Needed 600 times a year, this part holds a 0.4 kg gear motor on the flat shoulder plate of an indoor robot, with the motor's shaft level, 30.2 mm above the plate and 44 mm below the arm's axis. From the motor's mounting face, whose gearbox lies inboard, the plate's two M4 threads are 17 mm outboard and 66 mm apart, a bearing housing starts at 32.5 mm, and the motor's gear has an 18 mm hub from 4 mm and 46 mm teeth from 11 to 17 mm. The face has a 13 mm boss round the shaft and M4 threads 13 mm to one side of it and 35 mm to the other, 15 mm above and below; the motor points forward on both sides of the robot, so seen from outboard it lies to the left of its shaft on one side and to the right on the other, and its gear pushes sideways with 191 N, 52 mm above the plate.

The gears run well only if the motor's shaft sits at its exact height, and a bend alone won't hold that. So the bracket is an L of 3.04 mm steel, laser cut and bent, and the 13.03 mm hole for the motor's boss is reamed afterwards in a jig that takes the part by its foot.

The sheet is thick enough to be stiff and still leaves about 1 mm to the gear's hub. The foot points outboard under the gear and ends 26 mm from the mounting face, short of the bearing housing. Its screws are 66 mm apart, outside the gear's teeth. They take 191 x 52 / 66 = 150 N each from the sideways push.

Eight motor holes instead of four, mirrored about the shaft, let the motor point either way, so one bracket serves both shoulders. Zinc plating is enough indoors; the reamed hole is masked.

The part in CadQuery (millimetres):

```python
"""Motor bracket. The origin lies on the arm's axis, in the robot's middle plane; x points down and z outboard. The motor's mounting face is at z = 125.5, the foot's underside at x = 74.24. The holes take the motor either way round."""

import cadquery as cq

SHOULDER_Z = 1125
GAUGE_11 = 3.04
PLATE_T = 4.76
CLEAR = {3: 3.4, 4: 4.5, 5: 5.5, 6: 6.6}  # clearance holes
SHELF_Z = 1046  # underside of the shoulder plate
SHELF_TOP = SHELF_Z + PLATE_T
MODULE = 1
WHEEL_TEETH = 66
PINION_TEETH = 22
CENTRES = MODULE * (WHEEL_TEETH + PINION_TEETH) / 2  # of the head's gears, 66 : 22; the same for the shoulder's, 44 : 44
MOTOR_X = 125.5
MOTOR_BRACKET_W = 86
MOTOR_FOOT = 26
PILOT_FIT = 0.03  # so much over size: the reamed hole that centres a gear motor's boss
WORM_MOTORS = {8: (58, 40, 33, 18, 31.5, 52, 13, 1), 6: (46, 32, 25, 14.5, 24.4, 31, 10, 0.8)}  # by the shaft: gearbox, shaft from its end, can, bush
SIDES = (-1, 1)


def grid(xs, ys):
    return [(x, y) for y in ys for x in xs]


MOTOR_FOOT_SCREWS = (-33, 33)
WORM_HOLES = {8: grid((-35, 13), (-15, 15)), 6: grid((-25, 8), (-9, 9))}  # by the gear motor's shaft

HOUSING_FOOT = SHOULDER_Z - SHELF_TOP
MOTOR_SCREW_X = MOTOR_X + MOTOR_FOOT - 9
MOTOR_PILOTS = {shaft: sizes[6] + PILOT_FIT for shaft, sizes in WORM_MOTORS.items()}  # reamed after bending: they set the gears' centres

# the bent sheet
bracket = (
    cq.Workplane("XZ")
    .polyline([
        (CENTRES - 22, MOTOR_X),
        (HOUSING_FOOT, MOTOR_X),
        (HOUSING_FOOT, MOTOR_X + MOTOR_FOOT),
        (HOUSING_FOOT - GAUGE_11, MOTOR_X + MOTOR_FOOT),
        (HOUSING_FOOT - GAUGE_11, MOTOR_X + GAUGE_11),
        (CENTRES - 22, MOTOR_X + GAUGE_11),
    ])
    .close()
    .extrude(MOTOR_BRACKET_W / 2, both=True)
)
bracket = bracket.edges(
    cq.selectors.NearestToPointSelector((HOUSING_FOOT - GAUGE_11, 0, MOTOR_X + GAUGE_11))
).fillet(GAUGE_11)
bracket = bracket.edges("|Y and >X and <Z").fillet(2 * GAUGE_11)

# the motor's pilot and screws
bracket = (
    bracket.faces("<Z")
    .workplane(origin=(CENTRES, 0, MOTOR_X))
    .hole(MOTOR_PILOTS[8])
    .faces("<Z")
    .workplane(origin=(CENTRES, 0, MOTOR_X))
    .pushPoints([(across, side * along) for along, across in WORM_HOLES[8] for side in SIDES])
    .hole(CLEAR[4])
)

# the foot's screws
bracket = (
    bracket.faces(">X")
    .workplane(origin=(HOUSING_FOOT, 0, MOTOR_SCREW_X))
    .pushPoints([(y, 0) for y in MOTOR_FOOT_SCREWS])
    .hole(CLEAR[4])
)

result = bracket
```
